- Carries a 10 kV lead over a transformer's earthed steel clamp beam, in hot oil.
- Datum: the top of the beam's flange, which is 50 mm wide and 5 mm thick. The lead is 16 mm across its paper, and its centre passes 70 mm up.
- A saddle, 50 × 20 mm in plan, holds the lead down from above. Two M6 insulating bolts, 34 mm apart across the lead, run down through it into threads in the flange.
- At one of the two places the bolts lie 10 mm from the flange's free edge, and a wooden bridge begins 25 mm to one side of the lead's centre. At the other, saddle and bolts are turned 20° and centred 15 mm from that edge.
- Fault: 31 kA peak, next phase taken as 70 mm away, 186 mm of lead. Side force 2 × 10⁻⁷ × 31,000² / 0.07 × 0.186 = 0.5 kN.
- 600 are needed each year.

The lead crosses well above the beam, so its support is a tall block that must neither conduct nor tip.

- **Material:** densified wood insulates in oil and bears the bolts' pressure. A sawn block with two drilled holes is enough.
- **Height:** 62 mm puts the centre of a 16 mm lead at 70 mm.
- **Length across the lead:** 50 mm, as long as the saddle. It just meets the bridge. When the fault pushes sideways, the block would tip about its end, 42 mm from the far bolt. That bolt then pulls at most 510 × 70 / 42 = 850 N, or about 42 MPa on an M6 stress area of 20 mm².
- **Depth along the lead:** 30 mm, which gives the saddle's 20 mm a margin of 5 mm on each side. The block overhangs the flange's edge by 5 to 8 mm, but its bolts stand on steel.
- **Holes:** 6.6 mm, so that long M6 bolts pass freely.

The part in build123d (millimetres):

```python
"""Saddle block."""

from functools import cache
from build123d import *

CLEAR = {4: 4.5, 5: 5.5, 6: 6.6, 8: 9, 10: 11, 12: 13.5, 16: 17.5}
SADDLE_PITCH = 34
SADDLE_BLOCK = (50, 30, 62)
ON_FACE = (Align.CENTER, Align.CENTER, Align.MIN)


def circles(d, points, plane=Plane.XY):
    with BuildSketch(plane) as pattern:
        with Locations(*points):
            Circle(d / 2)
    return pattern.sketch


def drill(d, points, plane=Plane.XY, reach=2000):
    """Holes square to the plane, which reach so far to each side of it."""
    extrude(circles(d, points, plane), reach, both=True, mode=Mode.SUBTRACT)


def row(count, pitch, y=0):
    """Even places along x, about x = 0."""
    return [(pitch * (k - (count - 1) / 2), y) for k in range(count)]


def plate(length, width, t, *holes, r=0):
    """A flat piece on z = 0; each of holes is a diameter and its places."""
    with BuildPart() as part:
        Box(length, width, t, align=ON_FACE)
        if r:
            fillet(part.edges().filter_by(Axis.Z), r)
        for d, points in holes:
            drill(d, points)
    return part.part


@cache
def make_saddle_block():
    """Carries a 10 kV lead over the clamp beam."""
    return plate(*SADDLE_BLOCK, (CLEAR[6], row(2, SADDLE_PITCH)))


result = make_saddle_block()
```
